- The hollow cast forearm of a palletizing robot has three round openings of Ø90 in its flat side. This part closes one of them against dust and falling grain.
- Round each opening: four M6 threads on a 112 mm circle, at 45° to the arm's length.
- No pressure and no load but its own weight and the arm's jerks. It moves with the forearm, so it should be light.
- Seen by the customer; the arm is painted ivory.
- Taken off only for inspection.
- 900 a year.

With nearly no load, a flat disc is enough. I cut it by laser from 2 mm aluminium 5052 and powder-coat it to match the arm; it needs no bend and no tool of its own.

The diameter is 132 mm. That laps the opening by 21 mm all round and leaves 6.7 mm of metal outside the screw holes. The four holes are 6.6 mm, normal clearance for M6. The disc is the same from both sides and fits any of the three openings.

The part in build123d (millimetres):

```python
"""Core cover."""

import math
from build123d import *

CLEAR = {3: 3.4, 4: 4.5, 5: 5.5, 6: 6.6, 8: 9, 10: 11, 12: 13.5, 16: 17.5, 20: 22}


def polar(r, angle, centre=(0, 0)):
    return centre[0] + r * math.cos(math.radians(angle)), centre[1] + r * math.sin(math.radians(angle))


def circle_of(count, d, start=0, centre=(0, 0)):
    return [polar(d / 2, start + 360 * k / count, centre) for k in range(count)]


COVER_SCREWS = circle_of(4, 112, 45)
UP = (Align.CENTER, Align.CENTER, Align.MIN)


def outline(*nodes):
    """A face from corners (x, y), rounded corners (x, y, r) and, counter-clockwise, hubs that the edge wraps round."""
    runs, edges = [], []
    for a, b in zip(nodes, nodes[1:] + nodes[:1]):
        ra, rb = (n[2] if len(n) == 4 else 0 for n in (a, b))
        span = Vector(b[:2]) - Vector(a[:2])
        way = span.normalized().rotate(Axis.Z, math.degrees(math.asin((ra - rb) / span.length)))
        out = Vector(way.Y, -way.X)
        runs.append([Vector(a[:2]) + out * ra, Vector(b[:2]) + out * rb, way])
    turns = list(zip(nodes, runs[-1:] + runs[:-1], runs))
    for node, before, after in turns:
        if len(node) == 3:
            back = node[2] * math.tan(math.radians(before[2].get_angle(after[2])) / 2)
            before[1], after[0] = before[1] - before[2] * back, after[0] + after[2] * back
    for node, before, after in turns:
        assert (after[1] - after[0]).dot(after[2]) > -1e-6, f"no room for the radius after {node}"
        if len(node) > 2:
            edges.append(Edge.make_tangent_arc(before[1], before[2], after[0]))
        if (after[1] - after[0]).length > 1e-6:
            edges.append(Edge.make_line(after[0], after[1]))
    face = Face(Wire(edges))
    return face if face.normal_at().Z > 0 else -face


def above(z):
    return Plane.XY.offset(z)


def spots(face, points):
    flip = -1 if face.z_dir.Z < -0.999 else 1
    return [face.location * Pos(x, flip * y) for x, y in points]


def turned(*profile):
    """A solid of revolution about Z from (radius, z) corners."""
    return Solid.revolve(Plane.XZ * outline(*profile), 360, Axis.Z)


def sink(face, points, *profile):
    tool = turned((0, 0), *profile, (0, profile[-1][1]))
    add([spot * tool for spot in spots(face, points)], mode=Mode.SUBTRACT)


def drill(face, points, d, depth):
    sink(face, points, (d / 2, 0), (d / 2, -depth))


with BuildPart() as cover:
    Cylinder(66, 2, align=UP)
    drill(above(2), COVER_SCREWS, CLEAR[6], 2)

result = cover.part
```
